Each jaw of a tray gripper is moved by an air cylinder that lies above the frame. This part holds the cylinder's rear end. Datum: the middle of a cross tube's top, z up.

- It stands on a steel foot 50 × 120 mm, whose top is at z 10, and is joined to it for good.
- The cylinder's axis is level, at z 100, and square to the cross tube.
- Rear cap: 64 mm square, with a spigot 40 mm across and 4 mm long, and four M8 threads on a 46.5 mm square, 17 mm deep. The screws are 30 mm long.
- The cylinder pushes or pulls with up to 1.2 kN.
- The jaws must start and stop without visible flexing.
- 80 a year.

A single upright plate does it, laser cut from 15 mm S235. The force acts 90 mm above the foot and bends the plate at its root: 1,200 × 90 / (80 × 15²/6) = 36 MPa. The axis moves by about 0.06 mm, which nobody will see.

The thickness also suits the screws, as 15 mm of their 30 mm is left for the cap's threads.

The plate is 80 mm wide, so there is 12 mm of metal outside each screw hole. It runs from z 10 to z 140, with rounded upper corners. A 40.4 mm hole takes the spigot with 0.4 mm of play. It centres the cylinder, while four 9 mm holes let the screws follow. A bent bracket would need ribs for the same stiffness.

The model, in FreeCAD:

```python
"""Cylinder stand. It takes the rear cap of an ISO 15552 cylinder of bore 50, with its spigot."""

import FreeCAD as App
import Part
from FreeCAD import Vector

PLATE_R = 12
CYLINDER_50 = (50, 80, 64, 46.5, 8, 40, 106, 20, 37, 16, 32)
JAW_AXIS_Z = 100
STAND_W = 80
STAND_T = 15
STAND_FOOT_T = 10
SPIGOT_PLAY = 0.4
CLEAR = {3: 3.4, 4: 4.5, 5: 5.5, 6: 6.6, 8: 9, 10: 11, 12: 13.5, 16: 17.5, 20: 22}
RIGHT = Vector(1, 0, 0)


def pair(half, centre=0):
    return (centre - half, centre + half)


def grid(xs, ys, zs):
    xs, ys, zs = (v if isinstance(v, (tuple, list)) else (v,) for v in (xs, ys, zs))
    return [Vector(x, y, z) for x in xs for y in ys for z in zs]


def holes(shape, spots, way, d, depth):
    return shape.cut([Part.makeCylinder(d / 2, depth, spot, way * -1) for spot in spots])


bolt = CYLINDER_50[3] / 2
top = JAW_AXIS_Z + STAND_W / 2
stand = Part.makeBox(STAND_T, STAND_W, top - STAND_FOOT_T, Vector(-STAND_T / 2, -STAND_W / 2, STAND_FOOT_T))
corners = [e for e in stand.Edges if e.BoundBox.XLength > STAND_T - 0.01 and e.CenterOfMass.z > top - 0.01]
stand = stand.makeFillet(PLATE_R, corners)
stand = holes(stand, grid(STAND_T / 2, 0, JAW_AXIS_Z), RIGHT, CYLINDER_50[5] + SPIGOT_PLAY, STAND_T)
stand = holes(stand, grid(STAND_T / 2, pair(bolt), pair(bolt, JAW_AXIS_Z)), RIGHT, CLEAR[8], STAND_T)

result = stand
Part.show(result)
```
